- Closes the electronics end of a robot's wrist joint. Heights are along the joint's axis, from the point where the housing's rim plane crosses it.
- Rim: 77 outside, 69 inside, tilted 20° from square.
- A foam seal lies between rim and cap; it works at 2 mm thick.
- Inside: a round circuit board, 67 across, its top at height 5. A cable arches over it up to height 27.
- Three M3 threaded spacers end at height 15.1, on a 59 circle, at 60°, 180° and 300° from the rim's high side. The screws have O-rings under their heads and need a flat seat.
- Must come off for service with a hex key, in any pose of the arm.
- Wet wiping, hands and light knocks; no other load. 60 a year.

A mould for sixty caps a year would cost more than the caps, so they are printed in nylon powder and painted. PA12 takes knocks without cracking.

The wall is 2.5 mm. The crown stands at height 30.5, so the inside clears the cable by 1 mm, and its edge is rounded to 9 mm for hands. The open end is cut at the rim's 20° but 2 mm above it, which is the foam's working thickness. A lip there, 3 mm high, stands 0.6 mm proud all round.

The spacers end well below the crown. Three bosses reach down to them and stop the cap at the right height, so the foam can't be crushed by a heavy hand. Each screw sits in a pocket open to the side and the top, on a flat 4 mm floor that suits its O-ring. Pockets open to the side also let water run out.

The model, in CadQuery:

```python
"""Small cap. z = 0 lies 25.5 below the point from which the brief counts its heights; x points to the rim's high side."""

import math
import cadquery as cq

CAP_SLANT = 20
CAP_GAP = 2
CAP_LIP = (0.6, 3)
RIBS = (60, 180, 300)
STANDOFF = 20
BOARD = 1.6
d, rim, top, crown = 77, 25.5, 56, 9
# the inside
rear, shield, standoff_r, upper = 6, 3, 29.5, 10
shelf = rear + shield  # top of the end shield
board_z = shelf + STANDOFF
CLEAR = {3: 3.4}


def domed(r, z0, z1, crown):
    """A cylinder with a rounded top edge."""
    return (
        cq.Workplane("XY", origin=(0, 0, z0))
        .circle(r)
        .extrude(z1 - z0)
        .faces(">Z")
        .edges()
        .fillet(crown)
    )


def recess(half, r, z0):
    """A block around a screw on the x axis, rounded on the inside and open outwards."""
    return (
        cq.Workplane("XY", origin=(standoff_r - half, 0, z0))
        .box(d + half, 2 * half, top - z0, centered=(False, True, False))
        .edges("|Z and <X")
        .fillet(r)
    )


# The slanted face on which the cap sits.
slant = math.radians(CAP_SLANT)
rim_plane = cq.Plane(
    origin=(0, 0, rim),
    xDir=(math.cos(slant), 0, math.sin(slant)),
    normal=(-math.sin(slant), 0, math.cos(slant)),
)

wall, foot = 2.5, board_z + BOARD + upper

cap = domed(d / 2, 0, top, crown).cut(domed(d / 2 - wall, 0, top - wall, crown - wall))

# a boss behind each screw's pocket
boss = recess(5, 4.9, foot)
inside = domed(d / 2 - 1, foot, top - 1, crown - 1)
for angle in RIBS:
    cap = cap.union(boss.rotate((0, 0, 0), (0, 0, 1), angle).intersect(inside))

# the lip along its rim
lip = (
    cq.Workplane("XY")
    .circle(d / 2 + CAP_LIP[0])
    .circle((d - wall) / 2)
    .extrude(top)
    .intersect(cq.Workplane(rim_plane).rect(2 * d, 2 * d).extrude(CAP_GAP + CAP_LIP[1]))
)
cap = cap.union(lip)
cap = cap.cut(cq.Workplane(rim_plane).workplane(offset=CAP_GAP).rect(2 * d, 2 * d).extrude(-d))

screws = (
    cq.Workplane("XY", origin=(0, 0, foot))
    .polarArray(standoff_r, RIBS[0], 360, 3)
    .circle(CLEAR[3] / 2)
    .extrude(top - foot)
)
cap = cap.cut(screws)

pocket = recess(3.3, 3.2, foot + 4)
for angle in RIBS:
    cap = cap.cut(pocket.rotate((0, 0, 0), (0, 0, 1), angle))

result = cap
```
